This part houses one motor controller on the drone's arm and gets rid of its heat. Measure z from the arm's axis and x outboard along it from the controller's middle.

A plastic tray clamped to the arm offers a 136 x 70 mm shelf at z = 31. From it rises a 131 x 65 mm rim to z = 43, on which a 3 mm foam gasket should be squeezed to 2. Screws enter the tray sideways at x = ±55, z = 36.5. They also hold a 1 mm side plate on each flank, with windows to match yours; two more screws fix it to the case at x = ±55, z = 53. All screws, the board's too, are 2.9 mm tapping screws.

The board is 122 x 57 x 2 mm, with screw holes at (-52, 0), (-21, ±24) and (46, ±24). Its back faces you through a 1.5 mm thermal pad, to be squeezed to 1.2. Pin ends need 2.8 mm above the board over 21 x 21 mm at x = -32 and 9 x 27 mm at x = 56. A rubber socket, 26.4 x 10.3 mm, leaves the outboard end at z = 38.

At 180 A, for seconds, a transistor loses 9 W. Rotor downwash and water jets reach the case. Stay below z = 80. 80,000 a year.

Heat has to cross from the board to the air through a wall that also keeps water out, so case and heat sink are one piece: die-cast A380, which suits thin fins at 80,000 a year.

A 2 mm deck at z = 45 divides it. Below, a 131.2 x 65.2 mm room drops over the tray's rim, and the deck squeezes the gasket from 3 to 2 mm. Five posts hold the board 1.2 mm under the deck, which sets the pad's squeeze. The deck steps up 1.6 mm over the two groups of pins.

Above the deck stand 13 cross fins, 2 mm thick and 11 high. Eleven are 54 long and the two at x = ±55 are 44: about (11 x 54 + 2 x 44) x 11 x 2 = 15,000 mm² of surface. Four windows in each flank, 15 x 9.5 mm, let the air and washing water through. Their sills slope outward, from 0.1 to 0.3 mm below the deck's top at z = 47; if they stood 1.3 mm above it, a case that faces up would keep a puddle that deep. The side plates' designer is asked for windows of the same size, from z = 46.7 to 56.2, so that the plates don't dam the water either. At both ends it would be worse: 54 mm fins at x = ±55 would meet the bosses of the side plates' screws and dam the water up to z = 56.5, 9.5 mm above the deck. At 44 mm they leave a 4 mm gap beside each boss, which costs 3% of the fins' surface.

The outboard wall is notched for the rubber socket, with sides leaning 3.2 degrees so that the die's halves can shut along them without a slide. Two slides form the windows and the 3.2 mm screw holes; the rest draws along z, but for the board's screw holes, 2.3 mm wide and 9.7 deep, and the side plates', 2.5 wide and 7 deep. These have no draft and would seize on such thin cores, so all nine are drilled after casting, five from below and two from each flank.

The part in FreeCAD (millimetres):

```python
"""Controller case. Die-cast heat sink of one speed controller; the board lies under its deck."""

import math
import FreeCAD as App
import Part
from FreeCAD import Vector

CONTROLLER_X, CONTROLLER_L, CONTROLLER_W = -202, 136, 70
CONTROLLER_FOOT, CONTROLLER_DECK, CONTROLLER_TOP = 31, 45, 59
CONTROLLER_SCREW_X, CONTROLLER_SCREW_Z = 55, 36.5
CONTROLLER_BOARD_HOLES = [(-52, 0), *[(x, y) for x in (-21, 46) for y in (-24, 24)]]
PAD_GAP = 1.2
PHASE_SOCKET, PHASE_PLUG_Z, PHASE_X = (26, 10), 38, 56
PIN_RELIEF = 1.6
PLATE_SCREW_Z = 53
SHUT_OFF = 3.2
X = Vector(1, 0, 0)
Z = Vector(0, 0, 1)


def tan(degrees):
    return math.tan(math.radians(degrees))


def rectangle(w, h, r, at, z):
    """A wire at height z, centred on at, with corners of radius r."""
    x, y = w / 2 - r, h / 2 - r
    centres = [Vector(at[0] + i * x, at[1] + j * y, z) for i, j in ((1, 1), (-1, 1), (-1, -1), (1, -1))]
    if not r:
        return Part.makePolygon(centres + centres[:1])
    arcs = [Part.makeCircle(r, centre, Z, 90 * k, 90 * k + 90) for k, centre in enumerate(centres)]
    edges = []
    for arc, following in zip(arcs, arcs[1:] + arcs[:1]):
        edges += [arc, Part.makeLine(arc.Vertexes[-1].Point, following.Vertexes[0].Point)]
    return Part.Wire(edges)


def prism(w, h, z0, z1, r=0, at=(0, 0), draft=1.0):
    """The rectangle at z0, drawn to z1 and narrowing by the draft."""
    inset = abs(z1 - z0) * tan(draft)
    end = rectangle(w - 2 * inset, h - 2 * inset, r - inset if r else 0, at, z1)
    return Part.makeLoft([rectangle(w, h, r, at, z0), end], True, True)


def peg(d, z0, z1, at=(0, 0), draft=0.0):
    """A cylinder of diameter d at z0 that narrows toward z1 by the draft."""
    base, way, high = Vector(*at, z0), Z * (z1 - z0), abs(z1 - z0)
    if draft:
        return Part.makeCone(d / 2, d / 2 - high * tan(draft), high, base, way)
    return Part.makeCylinder(d / 2, high, base, way)


POWER_HOLE_X = CONTROLLER_X - 32
CONTROLLER_WINDOWS, WINDOW = [(21 * (k - 1.5), 51.45) for k in range(4)], (15, 9.5, 1)  # the sills lie just below the deck's top, so that water runs out
PLATE_SCREWS = [(way * CONTROLLER_SCREW_X, z) for z in (CONTROLLER_SCREW_Z, PLATE_SCREW_Z) for way in (1, -1)]


def controller_windows():
    """The air windows and screw holes of one side; the 2.5 mm holes are drilled after casting."""
    w, h, r = WINDOW
    windows = [prism(w, h, CONTROLLER_W / 2 + 1, CONTROLLER_W / 2 - 4.5, r, at, 2) for at in CONTROLLER_WINDOWS]
    screws = [peg(d, CONTROLLER_W / 2 + 1, CONTROLLER_W / 2 - deep, at) for at, (d, deep) in zip(PLATE_SCREWS, [(3.2, 3)] * 2 + [(2.5, 7.5)] * 2)]
    return [tool.rotated(Vector(0, 0, 0), X, 90) for tool in windows + screws]


def phase_notch():
    """Room for the phase socket in the case's end wall."""
    return prism(60, PHASE_SOCKET[0] + 1.7, CONTROLLER_FOOT - 1, PHASE_PLUG_Z + PHASE_SOCKET[1] / 2 + 0.1, at=(CONTROLLER_L / 2 + 25, 0), draft=SHUT_OFF)


case = prism(CONTROLLER_L, CONTROLLER_W, CONTROLLER_FOOT, CONTROLLER_TOP, 5)
case = case.cut(prism(CONTROLLER_L - 4.8, CONTROLLER_W - 4.8, CONTROLLER_FOOT, CONTROLLER_DECK, 3))
case = case.cut(prism(CONTROLLER_L - 5, CONTROLLER_W - 5, CONTROLLER_TOP, CONTROLLER_DECK + 2, 3, draft=2))

ribs = [prism(2, 54, CONTROLLER_DECK + 1, CONTROLLER_TOP - 1, at=(7.5 * (k - 5), 0), draft=1.5) for k in range(11)]
for x in (-CONTROLLER_SCREW_X, CONTROLLER_SCREW_X):
    # shorter, so that water passes between them and the bosses
    ribs.append(prism(2, 44, CONTROLLER_DECK + 1, CONTROLLER_TOP - 1, at=(x, 0), draft=1.5))
    for y in (5 - CONTROLLER_W / 2, CONTROLLER_W / 2 - 5):  # bosses of the side plates' screws
        ribs.append(prism(6, 8, CONTROLLER_DECK + 1, PLATE_SCREW_Z + 3.5, at=(x, y), draft=1.5))
case = case.multiFuse(ribs).removeSplitter()

for x, (w, h) in ((POWER_HOLE_X - CONTROLLER_X, (21, 21)), (PHASE_X, (9, 27))):  # the deck steps up over the ends of the contact pins
    case = case.fuse(prism(w + 4, h + 4, CONTROLLER_DECK + 1, CONTROLLER_DECK + 2 + PIN_RELIEF, 4, (x, 0), 3))
    case = case.cut(prism(w, h, CONTROLLER_DECK, CONTROLLER_DECK + PIN_RELIEF, 2, (x, 0), 3)).removeSplitter()

for at in CONTROLLER_BOARD_HOLES:
    case = case.multiFuse([peg(7, CONTROLLER_DECK + 1, CONTROLLER_TOP - 3, at, 2), peg(6.5, CONTROLLER_DECK + 1, CONTROLLER_DECK - PAD_GAP, at)])
    case = case.cut(peg(2.3, CONTROLLER_DECK - 2, CONTROLLER_TOP - 5.5, at))  # drilled after casting

case = case.cut([tool.rotated(Vector(0, 0, 0), Z, turn) for turn in (0, 180) for tool in controller_windows()])
case = case.cut(phase_notch())

result = case.removeSplitter()
Part.show(result)
```
